A crawler's travel drive is bolted to the rear end of a 12 mm upright frame plate, and the plate needs a level stiffener on its inner face, with its top 101 mm below the drive axis. The plate ends in a 135 mm radius about that axis. The drive's eight M12 hexagon bolts have their heads on the plate's inner face, on a 186 mm circle; the lowest two are 86 mm below the axis and 36 mm to each side of it. A 150 mm wide cross beam meets it 340 mm ahead of the axis, with its underside 80 mm below the axis. The chain pulls with up to 25.6 kN, 94 mm outside the plate's middle, which bends the plate about a vertical line by 2.4 kN m; a second stiffener above the axis takes half. The place is wet and full of grit. We need 80 a year.

My half of the couple is 1.2 kN m, and it tries to fold the plate between the drive and the cross beam. A level rib stands edge-on to that bending. I cut it from 15 mm S355 by laser, 60 deep. Counting the rib alone, its modulus is 15 × 60² / 6 = 9,000 mm³, so it sees 134 MPa.

It has its full depth from 10 behind the drive axis to the beam's centre. Behind that it tapers to 15 and stops 65 behind the axis, because at this level the plate's round end reaches only 69. In front it runs on under the beam and tapers to 12 over 180, ending 105 past the beam's front face. The load then fades into the plate and doesn't stop at a hard corner. It is a flat piece with straight edges, welded along its long side.

The upper weld can't run the whole way. The heads of the two lowest drive bolts reach 96 below the axis, which leaves 5 to the rib, and an 8 mm fillet there would keep them from seating. So I leave the upper fillet out for 55 to each side of the drive axis, which also lets a socket on. The last 10 behind the gap is welded in one with the rib's rear end. A 2 mm bead of polyurethane sealant under the paint keeps the wet out of the bare joint, and stays clear of the heads. The lower fillet runs on past the bolts, and between them and the cross beam, where the plate would fold, the rib has both fillets. Under the beam the gap above the rib is only 21 high and up to 60 deep, too tight for a torch, so there too I leave the upper fillet out and seal the joint. Past the beam's front face the rib has both again.

CAD program (CadQuery, mm):

```python
"""Lower drive rib, drawn as it lies on the left track.

x points forward, with the drive axis at x = -670. The plate's inner face is at y = 350.
z = 0 is the rib's underside, 116 below the drive axis.
"""

import cadquery as cq

SPROCKET_X = -670
INNER_Y = 350
DRIVE_RIB_T = 15
CROSS_XS = (-330, 520)
BEAM_Y = 290


def drive_rib(*front):
    """It stiffens the inner plate where the travel drive overhangs the frame."""
    rear = SPROCKET_X - 65
    return (
        cq.Workplane("XY")
        .polyline([(rear, INNER_Y), (rear, INNER_Y - 15), (rear + 55, BEAM_Y), *front])
        .close()
        .extrude(DRIVE_RIB_T)
    )


def make_lower_drive_rib():
    """Its upper fillet is left out for 55 to each side of the drive axis, for the drive bolts' heads, and under the cross beam, where no torch gets in; the joint is sealed at both places."""
    return drive_rib((CROSS_XS[0], BEAM_Y), (CROSS_XS[0] + 180, INNER_Y - 12), (CROSS_XS[0] + 180, INNER_Y))


result = make_lower_drive_rib()
```
